A toy excavator's chassis is a shallow box, and this piece closes it from below. Measured back from the middle of its front edge, two upright side plates, 2.5 mm thick with inner faces 50 mm either side of centre, have notches 7.9 x 2.6 mm centred at 17.5 and 145.5 mm, right under the axles; the plates end at 163 mm. Two inner ribs, 25 mm off centre, reach down with tabs 9.5 x 2.5 mm at 33 and 125 mm. Four tubular posts, 38 mm off centre at 35.5 and 130.5 mm, take 2.6 mm screws from below. On the centre line at 31.5 mm an M5 bolt hangs down right through this piece's level, and its nut must stay within reach of a socket 14 mm across. The machine weighs 3 N, and a thumb pushes it along with up to 20 N. It is used indoors with spills; 20,000 are needed a year.

The loads are small, so the piece mainly has to locate its neighbours. A flat plate of 2.5 mm plywood does that, and a laser cuts outline, slots and holes in one pass. It is 163 x 100 mm, as long as the side plates and filling the space between them.

Tabs 8 mm long reach into the side notches, 0.1 mm tight, and end flush with the outer faces. They sit under the axles, where the notches are open below, so they locate the side plates but don't carry the wheels' load. The rib slots are 9.4 mm long for 9.5 mm tabs, and 2.7 mm wide because plywood varies in thickness. Corners of the tabs are cut back by 0.4 mm to start them.

Tight tabs alone would work loose, so four 2.8 mm holes pass the screws into the posts. A 16 mm hole lets the bolt's end through and leaves 1 mm round the socket.

The model, in CadQuery:

```python
"""Chassis floor."""

import cadquery as cq

T = 2.5                     # basswood plywood
FIT = 0.1                   # a slot is this much shorter than its tab
SLOT_PLAY = 0.2             # and this much wider than the sheet, whose thickness varies by 8%
LEAD_IN = 0.4               # on the corners of every tab
TAB = 9.5
BIG_HOLE = 2.8
CHASSIS_L = 163
CHASSIS_W = 100
AXLE_INSET = 17.5
AXLE_X = (-CHASSIS_L + AXLE_INSET, -AXLE_INSET)
SIDE_TAB = 8                # under each axle
RIB_Y = 25
RIB_TAB_X = (-125, -33)
CHASSIS_POSTS = [(x, s * 38) for x in (-130.5, -35.5) for s in (-1, 1)]
SLEW_X = -31.5
SOCKET_HOLE = 16
BOTH = (-1, 1)


def edge_tabs(xs, width, length):
    """Tabs on both side edges of a cross plate."""
    return (
        cq.Workplane("XY")
        .pushPoints([(x, 0) for x in xs])
        .rect(length, width + 2 * T)
        .extrude(T)
        .edges("|Z")
        .chamfer(LEAD_IN)
    )


def chassis_plate():
    """Outline with its side tabs, rib slots and screw holes."""
    return (
        cq.Workplane("XY", origin=(-CHASSIS_L, 0, 0))
        .box(CHASSIS_L, CHASSIS_W, T, centered=(False, True, False))
        .union(edge_tabs(AXLE_X, CHASSIS_W, SIDE_TAB))
        .faces(">Z")
        .workplane(origin=(0, 0, 0))
        .pushPoints([(x, s * RIB_Y) for x in RIB_TAB_X for s in BOTH])
        .rect(TAB - FIT, T + SLOT_PLAY)
        .cutThruAll()
        .pushPoints(CHASSIS_POSTS)
        .hole(BIG_HOLE)
    )


floor = (
    chassis_plate()
    .pushPoints([(SLEW_X, 0)])
    .hole(SOCKET_HOLE)  # room for the slewing bolt and its nut
)

result = floor
```
